Two spacers hold the front and rear plates of a breaker mechanism 36 mm apart at the top, and also carry the bracket of the closing magnet. Each passes through a 6.6 mm hole in either 3 mm plate and is clamped there from outside. The bracket's foot needs a flat seat 8 mm above the line of these holes, with two M5 bolts from above, 9 and 28 mm in front of the rear plate. When the magnet pulls its plunger up, it presses the bracket down with as much as 1,400 N, half on each spacer, up to once in ten minutes. The breaker works indoors in a switchboard, and 8,000 spacers are needed a year.

A round spacer would give the bracket no seat, so the pillar is a piece of flat bar, 12 mm wide and 14 mm high, with an M6 stud turned at each end. The studs sit off centre: 8 mm below the top, as the bracket asks, and 6 mm above the underside.

The body is 36 mm long, and its end faces set the distance between the plates. Each 13 mm stud takes the plate, two washers and a nut.

The M5 holes go right through the 14 mm height, which makes them easy to tap. They also make the weakest section of the body, 7 mm wide. With 700 N in mid-span the bending moment is 700 × 36 / 4 = 6,300 N mm, and the stress 6,300 / (7 × 14² / 6) = 28 MPa. Mild steel S235 is ample.

Bright bar already has a flat, true seat, so only sawing, turning, threading and tapping remain. Zinc plating protects the pillar from rust.

CAD program (FreeCAD, mm):

```python
"""Top pillar."""

import FreeCAD as App
import Part
from FreeCAD import Vector

STUD_L = 13
PLATE_T, PLATE_GAP = 3, 36
REAR_FACE = -PLATE_T
TOP_PILLARS = [(-43, 294.5), (72, 294.5)]
PILLAR_TOP = 302.5
SADDLE_BOLT_YS = (-31, -12)
TOP_PILLAR_W = 12


def make_top_pillar():
    """A bar with an M6 stud at each end; the magnet's saddle is bolted on top.

    Z runs forward along the studs' axis from the rear plate's front face, and Y points up.
    """
    half, top = TOP_PILLAR_W / 2, PILLAR_TOP - TOP_PILLARS[0][1]
    bar = Part.makeBox(TOP_PILLAR_W, half + top, PLATE_GAP, Vector(-half, -half, 0))
    stud = Part.makeCylinder(6 / 2, PLATE_GAP + 2 * STUD_L, Vector(0, 0, -STUD_L))
    stud = stud.makeChamfer(0.6, [e for e in stud.Edges if isinstance(e.Curve, Part.Circle)])
    pillar = bar.fuse(stud).removeSplitter()
    for y in SADDLE_BOLT_YS:
        bore = Part.makeCylinder(5 / 2, top + 6, Vector(0, top, REAR_FACE - y), Vector(0, -1, 0))
        pillar = pillar.cut(bore)
    return pillar


result = make_top_pillar()
Part.show(result)
```
